- Paint drips from a carousel that turns above a motor's round housing. This piece catches it, and also holds a corner guard beside the housing.
- Datum: the housing's axis, and the outer face of the steel panel from which the housing stands out.
- Housing: 180 mm across, 135 mm long, with a rounded end.
- The panel ends 95 mm to the right of the axis.
- To the left, air regulators begin 153 mm from the axis, level with the housing's top.
- Guard: a 40 × 40 × 4 steel angle, 180 mm long, hanging down. Its outer faces stand 144 mm right of the axis and 119 mm out from the panel.
- Load: the guard's 0.4 kg.
- Solvent-wet paint, scraped off now and then. 40 a year.

A flat plate does both jobs. It is laser-cut from 6.35 mm S235, 295 × 125 mm with 2 mm corners, and welded along the panel just above the housing. The thickness is far more than 0.4 kg asks, and it stands up to a scraper.

Sideways it runs from 145 mm left of the axis to 150 mm right. The left end stays 8 mm off the regulators. The right end passes the panel's edge, because the guard hangs out there. End and front edge each reach 6 mm past the guard, which leaves a ledge for its weld.

There are two compromises. At 125 mm deep, the shelf leaves the last 10 mm of the housing's rounded end uncovered. And it is flat, with no fold or lip, so paint dries on it or runs off any edge instead of being led away.

The part in build123d (millimetres):

```python
"""Drip shelf.

The origin is the middle of its underside, and x points right. The panel's face lies at y = 62.5, the housing's axis at x = -2.5, z = -91."""

from build123d import *

T6 = 6.35
SHELF = (295, 125)


def disc(d, z0, z1, at=(0, 0), on=Plane.XY, mode=Mode.ADD):
    add(Solid.make_cylinder(d / 2, z1 - z0, Plane(on.from_local_coords((*at, z0)), on.x_dir, on.z_dir)), mode=mode)


def pad(sketch, z0, z1, on=Plane.XY, mode=Mode.ADD):
    extrude(on.offset(z0) * sketch, amount=z1 - z0, dir=on.z_dir, mode=mode)


def outline(points, r=0):
    with BuildSketch() as sketch:
        turn = sum(a[0] * b[1] - a[1] * b[0] for a, b in zip(points, [*points[1:], points[0]]))
        Polygon(*(points if turn > 0 else points[::-1]), align=None)
        if r:
            fillet(sketch.vertices(), r)
    return sketch.sketch


def oblong(w, h, r=0, at=(0, 0)):
    return outline([(at[0] + i * w / 2, at[1] + j * h / 2) for i, j in ((-1, -1), (1, -1), (1, 1), (-1, 1))], r)


def drill_depth(hole):
    return hole["depth"] + (3 * hole.get("pitch", 0) if hole.get("blind") else 0)


def drill(holes):
    """Plain, countersunk and tapped holes; threads stand at their major diameter."""
    cutters = []
    for h in holes:
        on, d, deep = Plane(h["at"], z_dir=h["along"]), h["d"], drill_depth(h)
        cutters.append(Solid.make_cylinder(h.get("tap", d) / 2, h["depth"], on))
        if h.get("blind"):
            cutters += [Solid.make_cylinder(d / 2, deep, on), Solid.make_cone(d / 2, 0, 0.3 * d, on.offset(deep))]
        if "countersink" in h:
            cutters.append(Solid.make_cone(h["countersink"] / 2, d / 2, (h["countersink"] - d) / 2, on))
    add(cutters, mode=Mode.SUBTRACT)


sketch = oblong(*SHELF, 2)
t = T6
holes = ()
bores = ()
windows = ()
seats = ()

with BuildPart() as part:
    if isinstance(sketch, (int, float)):
        disc(sketch, 0, t)
    else:
        pad(sketch, 0, t)
    for d, at in bores:
        disc(d, 0, t, at, mode=Mode.SUBTRACT)
    for seat in seats:
        disc(*seat, mode=Mode.SUBTRACT)
    for window in windows:
        pad(window, 0, t, mode=Mode.SUBTRACT)
    if holes:
        drill(holes)

result = part.part
```
